- Gives a small air cylinder a place for its identification.
- Sits on one side of the housing, which is anodised aluminium. The flat area there is 23.6 mm along the stroke and 16.2 mm high, inside the edge chamfers.
- It may add no more than 0.3 mm to the housing's width, since units stand side by side.
- No mechanical load apart from handling and wiping; some oil mist from the exhaust air.
- Indoor use, -10 to +60 °C.
- 10,000 pieces a year, applied by hand after the final test.

Handling, wiping and oil mist rule out paper. I use self-adhesive polyester film, cut on a steel-rule die, which suits a plain outline and needs only a cheap tool.

The label is 11.5 × 10 mm, so it fits well inside the 23.6 × 16.2 mm flat. A fitter can keep it clear of the chamfers, where an edge would lift. The corners have a 0.5 mm radius, because a sharp corner is the first to catch and peel.

At 0.1 mm thick it uses a third of the width allowed between neighbouring units. The blank is plain, so one die serves whatever text is printed on it.

CAD program (CadQuery, mm):

```python
"""Label."""

import cadquery as cq

LABEL_L, LABEL_H, LABEL_T, LABEL_R = 11.5, 10, 0.1, 0.5

result = (
    cq.Workplane("XY")
    .box(LABEL_L, LABEL_H, LABEL_T, centered=(True, True, False))
    .edges("|Z")
    .fillet(LABEL_R)
)
```
